A robot's wrist joints, with a peak torque of 56 N m, are held together by pairs of half rings round their flanges, and this half carries the screw heads. Seen from the coupling's axis and middle plane, the flanges form a ridge 73 mm across and 4.6 mm wide, widening at 30° to a neck of 68 mm; the opposite half starts 1.5 mm behind the axis and has M3 threads 40 mm to either side, square to the split, for screws 12 mm long that pull 2 kN each. All of it must lie between housings 90 mm across and 11 mm apart, beside a 1 mm seal ring and under a rubber cover. Yearly need: 20,000.

The room is so small that the metal beside the screw heads is highly stressed, about 200 MPa by estimate, so I use 7075 aluminium. It is turned as a ring, 87.6 mm across and 8.6 mm wide with a 30° groove, then split and drilled.

The heads seat 6 mm from the axis, which leaves 4.5 mm of metal under them and 4.5 mm of screw in the opposite thread. The 6 mm head pockets would leave a skin of only 0.4 mm outside. A window 3 mm wide removes it there, while the cheeks above and below keep their full depth. A 0.3 mm radius round each seat eases the corner. Each half stops 1.5 mm short of the middle, so the clamp closes on the flanges before the halves meet.

CAD program (OpenSCAD, mm):

```openscad
// Wrist clamp half.

$fn = 96;

FLANK = 30;  // of the coupling's teeth and of the clamp's vee
CLAMP_SPLIT = 3;
CLAMP_CLEAR = 0.4;
CLAMP_WINDOW = 3;  // outside each screw's head
CLAMP_WINDOW_R = 4;
BAND_DEPTH = 1.2;
SLIDE_RING = 1;

r = 45;  // housing
band = 11;  // gap between two housings, which clamp and band fill
ridge_r = 36.5;  // coupling
ridge = 2.3;  // half the vee's width at the ridge
neck_r = 34;
screw = 3;  // thread of gear, flange and clamp screws
clear = 3.4;
head = 5.5;
counterbore = 6;
clamp_screw_r = 40;
clamp_seat = 6;
seat_fillet = 0.3;  // round the screw head's seat

clamp_r = r - BAND_DEPTH;
clamp_width = band - 2 * SLIDE_RING - 0.4;

eps = 0.01;

// Half the width of the two flanges together at radius r.
function vee(r) = ridge + (ridge_r - r) * tan(FLANK);

// The middle of the window's round end, which runs out at the edge of the head's seat.
clamp_window = [
    clamp_screw_r + head / 2 + CLAMP_WINDOW_R * cos(55),
    clamp_seat + CLAMP_WINDOW_R * sin(55)
];

module clamp_ring() {
    half = clamp_width / 2;
    bore = neck_r + CLAMP_CLEAR;
    groove = ridge_r + CLAMP_CLEAR;
    rotate_extrude($fn = 360)
        polygon([
            [bore, -half], [clamp_r, -half], [clamp_r, half], [bore, half],
            [bore, vee(bore)], [groove, vee(groove)],
            [groove, -vee(groove)], [bore, -vee(bore)]
        ]);
}

module head_room() {
    rotate_extrude()
        hull() {
            square([counterbore / 2 - seat_fillet, r]);
            translate([0, seat_fillet])
                square([counterbore / 2, r - seat_fillet]);
            translate([counterbore / 2 - seat_fillet, seat_fillet])
                circle(seat_fillet);
        }
}

module screw_room() {
    translate([clamp_screw_r, CLAMP_SPLIT / 2 - eps, 0])
        rotate([-90, 0, 0])
            cylinder(d = clear, h = clamp_seat - CLAMP_SPLIT / 2 + 1);
    translate([clamp_screw_r, clamp_seat, 0])
        rotate([-90, 0, 0])
            head_room();
    // takes off the thin skin outside each head, and leaves the cheeks their full depth
    linear_extrude(CLAMP_WINDOW, center = true)
        hull()
            for (y = [0, screw])
                translate(clamp_window + [0, y])
                    circle(CLAMP_WINDOW_R);
}

// Half a vee clamp. Both screws lie in one half and thread into the other.
module clamp_half() {
    difference() {
        intersection() {
            clamp_ring();
            translate([-r, CLAMP_SPLIT / 2, -band / 2])
                cube([2 * r, r, band]);
        }
        screw_room();
        mirror([1, 0, 0])
            screw_room();
    }
}

clamp_half();
```
